This is the wheel-side half of a wheelchair gearbox, 10,000 a year, greased inside and rained on outside; measure from the pinion axis and the other half's face, which carries a 1 mm gasket, depths toward the wheel, angles from the direction pinion to wheel shaft. The wheel shaft, 53.1 mm from the pinion, needs a 40 x 12 mm ball bearing at 19.5 to 31.5 mm (2.5 kN radial, 500 N axial either way) and a 35 x 7 mm seal outside it, the wheel hub starts at 44 mm, the pinion end needs a 9 x 9 mm needle bearing at 20.5 to 29.5 mm, and the 100.7 mm gear lies 5 to 19 mm deep, hollowed to 13.5 mm between radii 17 and 42. From the other half come the chair frame's M8 screws at ±26.5° and ±111.5° and M6 at ±39° and ±124.5°, 62 mm round the wheel shaft, and 4 mm dowels at ±136°, 58.4 mm; M5 motor screws pass 36 mm from the pinion at ±94° and 24.5 mm at 180°.

A thin closed shell with many bosses, at 10,000 a year, suits pressure die casting in A380. The shell's walls are 3 mm, with at least 2 degrees of draft outside and 3 in the cored holes. The bosses are thicker, about 8 mm round the seal and 7.5 mm round the needle bearing. Pores gather there and boring can open them, so the drawing must limit pores in the bored seats.

Bearing and seal seats are all bored from the joint side in one set-up, so they stay in line. The ball bearing lies against a shoulder at 31.5 mm, and a circlip groove 42.5 mm across holds it the other way, which takes the 500 N in both directions. Its boss has 4 mm of wall and reaches to 15.5 mm, into the gear's hollow.

The needle bearing's seat is blind, so nothing can leak there. The wheel shaft's boss ends at 42 mm, 2 mm short of the hub, and a rib joins both bosses.

All screws sit in lugs outside the gear chamber. The M8 threads, which carry the chair, are 13 mm long. The M6 threads are 6.5 mm, about one diameter, enough to clamp a gasket.

The part in CadQuery (millimetres):

```python
"""Outer case. The pinion's axis is x = y = 0 and the other half's face z = 0; x runs toward the wheel shaft and z away from the wheel, so depths are negative."""

import math
import cadquery as cq

STOCK, DRAFT, CORE_DRAFT, WALL = 0.5, 2, 3, 3  # die castings: machining stock, draft outside and on cores, wall
LEAD_IN = 0.5
EDGE_BREAK = 0.3  # on cut edges that a hand meets
CLEARANCE = {3: 3.4, 4: 4.5, 5: 5.5, 6: 6.6, 8: 9}  # holes for screws
DOWEL_PLAY = 0.03
MODULE = 0.8
HELIX = 30
PINION_TEETH, WHEEL_TEETH = 6, 109
PINION_R, WHEEL_R = (teeth * MODULE / math.cos(math.radians(HELIX)) / 2 for teeth in (PINION_TEETH, WHEEL_TEETH))
CENTRES = PINION_R + WHEEL_R
WHEEL_AXIS = (CENTRES, 0)
RIM_R = 43.5
OUTPUT_BEARING, OUTPUT_BEARING_Z = (17, 40, 12), -31.5  # 6203; both rings lie between a shoulder and a circlip, and locate the wheel shaft
PINION_BEARING, PINION_BEARING_Z = (5, 9, 9), -29.5  # HK0509; its needles run on the hardened journal, 420 N at peak torque
OUTPUT_SEAL, OUTPUT_SEAL_Z = (17, 35, 7), -40
END_FLOAT = 0.5  # room beyond the needle bearing, for the gasket's settling
SEAT_FIT = 0.015
CUP_FIT = 0.02
GASKET_T = 1
CHAMBER_R, PINION_CHAMBER_R, CASE_FRONT = 55.7, 17.5, -28
BOSS_R, BOSS_END, PINION_BOSS_R, PINION_BOSS_END = 26, -42, 12, -33
RIB_W, RIB_CREST = 4.5, ((6, -32), (CENTRES - BOSS_R, -35), (CENTRES + BOSS_R - 2, -39), (CENTRES + 47, -30))  # (x, z) along the line of centres
FLANGE_TOP = -7.5
FRAME_BOSS_TOP = -14
LUG_CIRCLE, FRAME_LUG_R, LUG_R, BLEND = 62, 7.7, 6.2, 2.5
FRAME_ANGLES = (111.5, 26.5, -26.5, -111.5)  # M8 screws of the chair's frame
CASE_ANGLES = (124.5, 39, -39, -124.5)  # M6 case screws
DOWEL_D = 4
DOWEL_CIRCLE = 58.4
DOWEL_ANGLE = 136
DOWEL_LAND_R = 63.5
MOTOR_SCREW_PLACES = ((36, 94), (36, -94), (24.5, 180))  # radius and angle of the M5 screws through both halves
RING_END, NEEDLE_BOSS_R = -15.5, 8  # the bearings' bosses inside the outer case
SHAFT_HOLE = 19
CASE_CLIP_GROOVE = 42.5
CASE_CLIP_SLOT = 1.85


def polar(r, angle, centre=(0, 0)):
    return (centre[0] + r * math.cos(math.radians(angle)), centre[1] + r * math.sin(math.radians(angle)))


def tan(angle):
    return math.tan(math.radians(angle))


FRAME_SCREWS = [polar(LUG_CIRCLE, a, WHEEL_AXIS) for a in FRAME_ANGLES]
CASE_SCREWS = [polar(LUG_CIRCLE, a, WHEEL_AXIS) for a in CASE_ANGLES]
DOWELS = [polar(DOWEL_CIRCLE, side * DOWEL_ANGLE, WHEEL_AXIS) for side in (1, -1)]
MOTOR_SCREWS = [polar(*place) for place in MOTOR_SCREW_PLACES]
AXIS = [(0, 0)]


def turn(corners, at=(0, 0)):
    """A half section of corners (r, z), turned about an upright axis."""
    return cq.Workplane("XZ", origin=(*at, 0)).polyline(corners).close().revolve(360, (0, 0, 0), (0, 1, 0))


def drill(places, d, z0, z1):
    return cq.Workplane("XY", origin=(0, 0, min(z0, z1))).pushPoints(places).circle(d / 2).extrude(abs(z1 - z0))


def cone(places, d0, z0, d1, z1):
    (z0, d0), (z1, d1) = sorted([(z0, d0), (z1, d1)])
    solid = cq.Solid.makeCone(d0 / 2, d1 / 2, z1 - z0)
    return cq.Workplane("XY", origin=(0, 0, z0)).pushPoints(places).eachpoint(lambda loc: solid.moved(loc), True)


def seat(at, d, mouth, floor, lead_in=LEAD_IN):
    """A bored seat with a lead-in at its mouth."""
    way = math.copysign(lead_in, floor - mouth)
    return turn([(0, mouth), (d / 2 + lead_in, mouth), (d / 2, mouth + way), (d / 2, floor), (0, floor)], at)


def drafted(outline, z0, z1, draft=DRAFT, edge=0):
    """The outline at z0, drawn to z1 with draft, its far edge rounded."""
    prism = cq.Workplane(obj=outline.translate(cq.Vector(0, 0, z0))).toPending().extrude(z1 - z0, taper=draft)
    if edge:
        prism = prism.edges(">Z" if z1 > z0 else "<Z").fillet(edge)
    return prism


def inside_corners(body, z0, z1):
    """The sharp hollow edges that lie between two heights."""
    solid, corners = body.solids().val(), []
    for edge in solid.Edges():
        if all(z0 - 0.01 < p.z < z1 + 0.01 for p in (edge.startPoint(), edge.endPoint())):
            middle = edge.positionAt(0.5)
            n = [face.normalAt(middle).normalized() for face in edge.ancestors(solid, "Face").Faces()]
            if n[0].getAngle(n[-1]) > math.radians(20) and solid.isInside(middle + (n[0] - n[-1]) * 0.05):
                corners.append(edge)
    return corners


def spoke(angle, r0, r1, width, centre=(0, 0)):
    return cq.Workplane("XY", origin=(*polar((r0 + r1) / 2, angle, centre), 0)).slot2D(r1 - r0, width, angle).val()


def dowel_land(angle):
    """A slot along an arc about the wheel's axis."""
    a0, a1 = angle - 10, angle + 10
    middle_r = DOWEL_LAND_R - LUG_R
    inner_r = middle_r - LUG_R
    return (
        cq.Workplane("XY")
        .moveTo(*polar(DOWEL_LAND_R, a0, WHEEL_AXIS))
        .threePointArc(polar(DOWEL_LAND_R, angle, WHEEL_AXIS), polar(DOWEL_LAND_R, a1, WHEEL_AXIS))
        .threePointArc(polar(LUG_R, a1 + 90, polar(middle_r, a1, WHEEL_AXIS)), polar(inner_r, a1, WHEEL_AXIS))
        .threePointArc(polar(inner_r, angle, WHEEL_AXIS), polar(inner_r, a0, WHEEL_AXIS))
        .threePointArc(polar(LUG_R, a0 - 90, polar(middle_r, a0, WHEEL_AXIS)), polar(DOWEL_LAND_R, a0, WHEEL_AXIS))
        .wire()
        .extrude(-1)
    )


def case_outline(inset=0, frame_lugs=False, lugs=False, blend=BLEND):
    """The two chambers, and the lugs that stand out from them."""
    plate = cq.Workplane("XY", origin=(*WHEEL_AXIS, 0)).circle(CHAMBER_R - inset).extrude(-1)
    plate = plate.union(cq.Workplane("XY").circle(PINION_CHAMBER_R - inset).extrude(-1))
    ears = [(p, WHEEL_AXIS, FRAME_LUG_R) for p in FRAME_SCREWS] * frame_lugs
    ears += ([(p, WHEEL_AXIS, LUG_R) for p in CASE_SCREWS + MOTOR_SCREWS[:2]] + [(MOTOR_SCREWS[2], AXIS[0], LUG_R)]) * lugs
    for (x, y), (cx, cy), r in ears:
        length, angle = math.hypot(x - cx, y - cy) + 2 * r, math.degrees(math.atan2(y - cy, x - cx))
        plate = plate.union(cq.Workplane("XY", origin=((x + cx) / 2, (y + cy) / 2, 0)).slot2D(length, 2 * r, angle).extrude(-1))
    for side in (1, -1) * lugs:
        plate = plate.union(dowel_land(side * DOWEL_ANGLE))
    return plate.faces(">Z").val().outerWire().offset2D(blend)[0].offset2D(-blend)[0]


def boss_rib(floor):
    """From the pinion's boss to the wheel shaft's, and on toward the rim."""
    (x0, _), *_, (x1, _) = RIB_CREST
    beyond = cq.Workplane("XZ").polyline([*RIB_CREST, (x1, BOSS_END - 1), (x0, BOSS_END - 1)]).close().extrude(RIB_W, both=True)
    return drafted(spoke(0, x0, x1, RIB_W), floor, BOSS_END, CORE_DRAFT).cut(beyond)


COLLAR_Z = OUTPUT_BEARING_Z + OUTPUT_BEARING[2]
NEEDLE_BOSS_END, NEEDLE_FLOOR = PINION_BEARING_Z + PINION_BEARING[2], PINION_BEARING_Z - END_FLOAT


def outer_casting():
    face, floor = STOCK - GASKET_T, CASE_FRONT + WALL
    ring_r = OUTPUT_BEARING[1] / 2 + 4
    case = (
        drafted(case_outline(), face, CASE_FRONT, edge=4.5)
        .union(drafted(case_outline(0.15, frame_lugs=True, lugs=True), face, FLANGE_TOP, edge=0.8))
        .union(drafted(case_outline(0.3, frame_lugs=True), face, FRAME_BOSS_TOP, draft=DRAFT + 0.5, edge=1.5))
    )
    for at, r, end in ((WHEEL_AXIS, BOSS_R, BOSS_END), (AXIS[0], PINION_BOSS_R, PINION_BOSS_END)):
        boss = turn([(0, floor), (r, floor), (r - (floor - end) * tan(DRAFT), end), (0, end)], at)
        case = case.union(boss.edges("<Z").fillet(2.5))
    case = case.union(boss_rib(floor))
    case = case.cut(drafted(case_outline(WALL, blend=BLEND + WALL), face, floor, edge=1.5))  # room for the gears
    for at, r, end in ((WHEEL_AXIS, ring_r, RING_END), (AXIS[0], NEEDLE_BOSS_R, NEEDLE_BOSS_END)):
        case = case.union(turn([(0, floor), (r + (end - floor) * tan(CORE_DRAFT), floor), (r, end), (0, end)], at))
    for angle in range(30, 360, 60):  # ribs
        case = case.union(drafted(spoke(angle, ring_r - 2, RIM_R - 2, WALL, WHEEL_AXIS), floor, floor + WALL + STOCK, 5))
    for z0, z1, radius in ((CASE_FRONT, CASE_FRONT, 1.5), (floor, RING_END, 1), (FRAME_BOSS_TOP, FRAME_BOSS_TOP, 1), (FLANGE_TOP, FLANGE_TOP, 0.8)):
        case = case.newObject(inside_corners(case, z0, z1)).fillet(radius)
    return case


OUTER_MOUTHS = {  # holes that come out on the wheel's side: places, diameter, z
    "shaft hole": ([WHEEL_AXIS], SHAFT_HOLE, BOSS_END),
    "frame screws": (FRAME_SCREWS, 8, FRAME_BOSS_TOP),
    "case screws": (CASE_SCREWS, 6, FLANGE_TOP),
    "motor screws": (MOTOR_SCREWS, CLEARANCE[5], FLANGE_TOP),
    "dowels": (DOWELS, DOWEL_D + DOWEL_PLAY, FLANGE_TOP)}

skim = cq.Workplane("XY", origin=(*WHEEL_AXIS, -GASKET_T)).rect(4 * CHAMBER_R, 4 * CHAMBER_R).extrude(2 * GASKET_T)

case = (
    outer_casting()
    .cut(skim)
    .cut(seat(WHEEL_AXIS, OUTPUT_BEARING[1] - SEAT_FIT, RING_END, OUTPUT_BEARING_Z))
    .cut(drill([WHEEL_AXIS], CASE_CLIP_GROOVE, COLLAR_Z, COLLAR_Z + CASE_CLIP_SLOT))
    .cut(seat(WHEEL_AXIS, OUTPUT_SEAL[1], OUTPUT_BEARING_Z, OUTPUT_SEAL_Z))
    .cut(drill([WHEEL_AXIS], SHAFT_HOLE, BOSS_END, OUTPUT_SEAL_Z))
    .cut(seat(AXIS[0], PINION_BEARING[1] - CUP_FIT, NEEDLE_BOSS_END, NEEDLE_FLOOR))
    .cut(drill(FRAME_SCREWS, 8, FRAME_BOSS_TOP, 0))  # M8
    .cut(drill(CASE_SCREWS, 6, FLANGE_TOP, 0))  # M6
    .cut(drill(MOTOR_SCREWS, CLEARANCE[5], FLANGE_TOP, 0))
)
for place in DOWELS:
    case = case.cut(seat(place, DOWEL_D + DOWEL_PLAY, -GASKET_T, FLANGE_TOP))
for places, d, z in OUTER_MOUTHS.values():
    case = case.cut(cone(places, d + 3 * EDGE_BREAK, z - EDGE_BREAK / 2, d - EDGE_BREAK, z + 1.5 * EDGE_BREAK))  # breaks the edge

result = case
```
